- Screens a video processor from the radio beside it and carries its heat, 0.7 W, toward the open air.
- Datum: the processor's centre on the circuit board's face.
- Processor: 8 x 8 mm, 1.1 mm high.
- A soft heat pad, 11.8 x 11.8 x 1.0 mm, lies on it and must be squeezed by about a fifth.
- Ground pads: at the middle of each side of a 13 mm square, each for a contact 3.6 mm long. Live tracks pass beside them.
- The housing's floor is 6.4 mm from the board, with a grille in it; air should pass between.
- Soldered in place, then shaken by four motors.
- 200,000 a year.

Solder, screening and heat all call for metal, and at this volume a stamped tray is the natural form. Nickel silver takes solder without plating. I use 0.3 mm sheet.

The tray is 13 x 13 mm and 2.2 mm high. That leaves 1.9 mm inside for 2.1 mm of processor and pad, so the pad is squeezed by 0.2 mm. It also leaves 4.2 mm of air above the grille.

Four walls are bent up with a 0.3 mm inner radius. Square reliefs of 0.5 mm at the corners let each bend on its own. Each wall touches the board only with a foot 3.6 mm wide at its middle; the rest stands 0.3 mm clear, so it can't short the tracks. Four 1.5 mm holes in the roof locate the strip in the die.

CAD program (FreeCAD, mm):

```python
"""Shield. A tray with its roof on z = 0 and four walls bent up, each with a foot."""

import math

import FreeCAD as App
import Part
from FreeCAD import Vector

SHIELD_W, SHIELD_H, SHIELD_T, SHIELD_BEND_R = 13.0, 2.2, 0.3, 0.3
SHIELD_RELIEF, SHIELD_HOLE_D, SHIELD_HOLE_OFF = 0.5, 1.5, 4.0
SHIELD_FOOT_W, SHIELD_LIFT = 3.6, 0.3  # each wall stands on its solder pad alone, and clears the tracks beside it

outer = SHIELD_BEND_R + SHIELD_T
flat = SHIELD_W / 2 - outer
half = flat - SHIELD_RELIEF


def bend_middle(radius):
    """The point halfway round a bend of this radius."""
    d = radius * math.sqrt(0.5)
    return Vector(flat + d, -half, outer - d)


p1 = Vector(flat, -half, 0)
p2 = Vector(SHIELD_W / 2, -half, outer)
p3 = Vector(SHIELD_W / 2, -half, SHIELD_H)
p4 = Vector(SHIELD_W / 2 - SHIELD_T, -half, SHIELD_H)
p5 = Vector(SHIELD_W / 2 - SHIELD_T, -half, outer)
p6 = Vector(flat, -half, SHIELD_T)
profile = Part.Wire([
    Part.Arc(p1, bend_middle(outer), p2).toShape(),
    Part.LineSegment(p2, p3).toShape(),
    Part.LineSegment(p3, p4).toShape(),
    Part.LineSegment(p4, p5).toShape(),
    Part.Arc(p5, bend_middle(SHIELD_BEND_R), p6).toShape(),
    Part.LineSegment(p6, p1).toShape(),
])
wall = Part.Face(profile).extrude(Vector(0, 2 * half, 0))
for y in (SHIELD_FOOT_W / 2, -SHIELD_FOOT_W / 2 - flat):
    wall = wall.cut(Part.makeBox(2 * outer, flat, SHIELD_LIFT, Vector(flat, y, SHIELD_H - SHIELD_LIFT)))

shield = Part.makeBox(2 * flat, 2 * flat, SHIELD_T, Vector(-flat, -flat, 0))
cuts = []
for sx in (1, -1):
    for sy in (1, -1):
        corner = Vector(sx * flat - SHIELD_RELIEF, sy * flat - SHIELD_RELIEF, 0)
        cuts.append(Part.makeBox(2 * SHIELD_RELIEF, 2 * SHIELD_RELIEF, SHIELD_T, corner))
        hole = Vector(sx * SHIELD_HOLE_OFF, sy * SHIELD_HOLE_OFF, 0)
        cuts.append(Part.makeCylinder(SHIELD_HOLE_D / 2, SHIELD_T, hole))
shield = shield.cut(cuts)

walls = [wall.rotated(Vector(0, 0, 0), Vector(0, 0, 1), angle) for angle in (0, 90, 180, 270)]
result = shield.multiFuse(walls).removeSplitter()
Part.show(result)
```
